Needed: the fixed plate at the open end of a motor's holding brake. A lined disc is pressed against it by 1,430 N, and it takes half the brake's 60 N m.

Datum: the face the disc rubs on, with the motor's winding in front of it.
- Lining: radii 55 to 66.
- Three posts, 10 across, on radius 72.5 at 40°, 160° and 280°, meet this same face. An M6 cap screw from the winding's side runs through each.
- A toothed hub, 78 across, turns in the middle.
- The winding's resin is 11.9 in front of the datum, and the screw heads, 6 high, must fit in between.
- The housing's bore is 162.

It runs dry at up to 120 °C, and has to be flat enough for a brake gap of 0.2. 6,000 a year.

The plate is a beam on three posts. Each span carries 477 N over about 127 mm. With 27 mm of width left at a screw, 4.4 thick S235 sees roughly 60 MPa. With the screw heads added it takes 10.4 of the 11.9 in front.

It is blanked, ground on both faces for flatness, and blackened. It is 156 across, and the 84 bore clears the turning hub by 3 all round.

A closed screw hole would leave a strip only 2.2 wide at the rim, half the sheet's thickness, which would tear in blanking. The screws therefore pass through open notches 6.6 wide, with rounded mouths. The notches only clear the screws; clamping between post and screw head holds the plate.

CAD program (CadQuery, mm):

```python
"""Brake cover. The disc rubs on the face at z = 4.4; the screw heads and the winding lie toward -z."""

import math
import cadquery as cq

BRAKE_D = 156
SPACERS = (40, 160, 280)
SPACER_R = 72.5
COVER_T = 4.4
COVER_BORE = 84


def polar(radius, angle):
    return radius * math.cos(math.radians(angle)), radius * math.sin(math.radians(angle))


BRAKE_SCREW_HOLE = 6.6


def at_notch_mouth(edge):
    c = edge.Center()
    return any(math.dist((c.x, c.y), polar(BRAKE_D / 2, a)) < BRAKE_SCREW_HOLE / 2 + 0.5 for a in SPACERS)


notches = (
    cq.Workplane("XY")
    .polarArray(SPACER_R + 5, SPACERS[0], 360, len(SPACERS))
    .slot2D(10 + BRAKE_SCREW_HOLE, BRAKE_SCREW_HOLE)
    .extrude(COVER_T)
)

# With an open notch for each screw.
cover = (
    cq.Workplane("XY")
    .circle(BRAKE_D / 2)
    .circle(COVER_BORE / 2)
    .extrude(COVER_T)
    .cut(notches)
    .edges("|Z")
    .filter(at_notch_mouth)
    .fillet(1)
)

result = cover
```
